Behind the removable switch panel of a mower's electrical box sits a fixed surround that the panel closes against. The panel's centre is the datum.

- Box opening: 631 mm wide and 233.9 mm high inside, measured along the surround, in 1.5 mm steel. The surround leans 5° from upright, between a level floor and lid 233 mm apart, and is fixed into the box for good.
- Panel: 600 × 208 × 1.5 mm, about 1.5 kg bare, with six M5 clearance holes at x = -240, 0 and 240 and y = ±88.
- The panel comes off for every service, so its threads must last, and nobody can reach behind it.
- Through the surround pass a plate of boards, 552 × 104 mm, and two batteries of 151 × 98 × 95 mm. Hands need all the room they can get.
- Vibration, damp air.
- 400 a year.

The opening should be as large as the panel can still cover. I make it 570 × 186 mm, so the panel overlaps by 15 mm at the ends and 11 mm above and below. The board plate then passes with 9 mm to spare at each end.

The screws lie 88 mm from the middle, inside that opening's edge at 93 mm. A strip deep enough for them all along would cut the height to 156 mm. Instead, six rounded ears, 20 mm wide, reach 15 mm into the opening only where the screws are.

Sheet of 1.5 mm is too thin for a lasting M5 thread, so each ear has a 6.4 mm hole for a pressed-in nut. The outline is 630 × 233 mm. At 631 × 233.6 mm it couldn't be relied on to slip in before welding: it would have no play at all between the box's ends, and of the 0.3 mm in height its square-cut edges, leaning 5°, would take 0.13 mm and leave 0.17 mm. The smaller outline has 1 mm of play in width and 0.76 mm in height, and the weld still bridges the gaps. It is one flat laser blank in DC01. The nuts are pressed in before it is welded, and their threads are masked from the powder coat.

The model, in CadQuery:

```python
"""Panel frame."""

import math
import cadquery as cq

CLINCH = {5: (6.4, 8.7, 2), 6: (8.7, 11, 4)}  # self-clinching nuts: seat, body, its height
CLINCH_HOLE = CLINCH[5][0]
SHEET_T = 1.5
BOX_X = 317
BOX_Z = (232, 468)
BOX_LEAN = 5
BOX_H = BOX_Z[1] - BOX_Z[0]
REAR_OUTLINE = (2 * (BOX_X - SHEET_T) - 1, (BOX_H - 2 * SHEET_T) / math.cos(math.radians(BOX_LEAN)) - 0.89)  # the box's inside, less the play to slip in; the leaning edges take 0.13 of the height's
FRAME_OPENING = (570, 186)
FRAME_EAR = 20
PANEL_SCREWS = [(x, y) for y in (88, -88) for x in (-240, 0, 240)]

opening = cq.Workplane("XY").rect(*FRAME_OPENING).extrude(SHEET_T).edges("|Z").fillet(8)

ears = (
    cq.Workplane("XY")
    .pushPoints([(x, y + math.copysign(FRAME_EAR / 4, y)) for x, y in PANEL_SCREWS])
    .slot2D(FRAME_EAR / 2 + FRAME_EAR, FRAME_EAR, 90)
    .extrude(SHEET_T)
)

frame = (
    cq.Workplane("XY")
    .rect(*REAR_OUTLINE)
    .extrude(SHEET_T)
    .cut(opening)
    .union(ears)
    .faces(">Z")
    .workplane(origin=(0, 0, SHEET_T))
    .pushPoints(PANEL_SCREWS)
    .hole(CLINCH_HOLE)
)

result = frame
```
